One small screw links the aperture ring of an enlarger lens to the iris inside, and also acts as the end stop. Radii are in mm from the lens's axis.

It goes in from outside, through the ring's skirt: a flat at radius 24.65, tapped M2 × 0.25 through to 22.3. It then crosses a slot 2 mm high in the barrel's neck, from 22.1 to 19.7, and engages a notch 1.6 wide in the iris's driving ring, whose wall runs from 19.65 to 18.7. A glass cell lies inside that, at 17.7.

At either end of travel the screw meets the slot's round end, and a hand may put 2 N·m on the ring. Outside the flat, the space along the lens's axis is 1.9 below the screw's centre and 1.5 above it. The screw has to come out for cleaning.

As the end stop, the tip sets the material. At the middle of the neck's wall, radius 20.9 mm, 2 N·m becomes 96 N. The tip is 1.5 mm across and its root is 1.45 mm away, so bending reaches 96 × 1.45/0.331 = 420 MPa. Alloy steel 42CrMo4, turned from quenched and tempered bar, yields at about 900 MPa.

The plain tip is thinner than the thread's core, so it passes through the tapped hole. It is 4 mm long and ends at radius 18.35, right through the driving ring's wall and 0.65 mm short of the cell.

A 1 mm undercut below the head lets the head seat fully on the flat, which fixes the tip's reach. The head is 2.8 mm across to fit the space, and 1.6 mm high. A broached 1.3 mm hexagon socket lets the screw be removed. It is tumbled and blackened.

The part in CadQuery (millimetres):

```python
"""Drive screw. Z = 0 is the head's seat, at radius 24.65; +Z points away from the lens's axis."""

import math

import cadquery as cq

PIN_EDGE = 0.1
SCREW_D = 2
SCREW_L = 2.3
TIP_D = 1.5
TIP_L = 4
CHEESE_D, CHEESE_T, UNDERCUT_W = 2.8, 1.6, 1
SOCKET_AF, SOCKET_DEPTH, SOCKET_DRILLED = 1.3, 0.8, 1  # for a 1.3 hexagon key

head, tip = CHEESE_D / 2, TIP_D / 2
screw = (
    cq.Workplane("XZ")
    .polyline([
        (0, CHEESE_T), (head, CHEESE_T), (head, 0), (tip, 0), (tip, -UNDERCUT_W), (SCREW_D / 2, -UNDERCUT_W),
        (SCREW_D / 2, SCREW_D / 2 - tip - SCREW_L), (tip, -SCREW_L), (tip, PIN_EDGE - SCREW_L - TIP_L),
        (tip - PIN_EDGE, -SCREW_L - TIP_L), (0, -SCREW_L - TIP_L),
    ])
    .close()
    .revolve(360, (0, 0, 0), (0, 1, 0))
)
drilled = cq.Workplane("XY", origin=(0, 0, CHEESE_T)).circle(SOCKET_AF / 2).extrude(-SOCKET_DRILLED)

corner = SOCKET_AF / 2 / math.cos(math.pi / 6)
socket = (
    cq.Workplane("XY", origin=(0, 0, CHEESE_T))
    .polyline([
        (corner * math.cos(i * math.pi / 3), corner * math.sin(i * math.pi / 3)) for i in range(6)
    ])
    .close()
    .extrude(-SOCKET_DEPTH)
)

result = screw.cut(drilled).cut(socket)
```
